- The pin is the hinge of a prosthetic finger's outer joint, which swings through 90° each time the hand closes.
- Datum: the finger's middle plane. A tongue with a 2.0 mm bore fills 3.2 mm to each side of it. Outside the tongue stand two ears with 1.8 mm bores, from 3.55 to 7.4 mm.
- Each ear has a round seat in its outer face, 4.2 mm across and 0.4 mm deep.
- When a straight fingertip is pushed back, the tongue pulls on the pin with 106 N, square to its axis.
- Neighbouring fingers pass close by, so nothing may stand more than 1.5 mm out of the ears.
- It must stay in without glue, and be renewable with hand tools.
- The workshop runs filament printers and needs 150 a year.

The bores suit 1.75 mm printer filament, which the workshop can cut to length. Nylon, PA6, is tough enough for a swinging pin and melts into a head without cracking.

The tongue loads the pin in two shear planes: 106 / (2 × 2.4 mm²) = 22 MPa. Bending across the 0.35 mm gaps beside the tongue is harder on it. The pin gives until the load bears close to the gaps: at 50 MPa, the 53 N on each side takes up 53 / (50 × 1.75) = 0.6 mm of tongue and of ear. The moment is then about 53 × (0.35 + 0.6) / 2 = 25 N mm, and the stress 25 / 0.526 mm³ = 48 MPa. PA6 yields at about 80 MPa dry and 45 moist. So a dry pin holds, but a moist one is at its limit: it won't break, but may stay slightly bent after such a push, and is then renewed. 

Both ends carry a low button, 3.8 mm across and 1 mm high, with a rounded rim. The buttons sit on the floors of the seats, 14 mm apart, and stand 0.6 mm out of the ears. Each takes about 4.4 mm of filament, so the blank is cut to about 23 mm. The heads are melted on once the pin is in its joint, since a pin with both heads would not pass a 1.8 mm bore. To renew the pin, one button is snipped off and the rest pushed out.

The part in build123d (millimetres):

```python
"""Tip pin."""

from build123d import *

EAR_HALF = 7.4
PIN_D, PIN_HEAD_D, PIN_HEAD_H, PIN_HEAD_R, PIN_SINK = 1.75, 3.8, 1, 0.6, 0.4
half = EAR_HALF

grip = half - PIN_SINK
with BuildPart() as pin:
    Cylinder(PIN_D / 2, 2 * grip)
    with BuildSketch(Plane.XY.offset(grip)):
        Circle(PIN_HEAD_D / 2)
    extrude(amount=PIN_HEAD_H)
    fillet(pin.faces().sort_by(Axis.Z)[-1].edges(), PIN_HEAD_R)
    mirror(about=Plane.XY)

result = pin.part
```
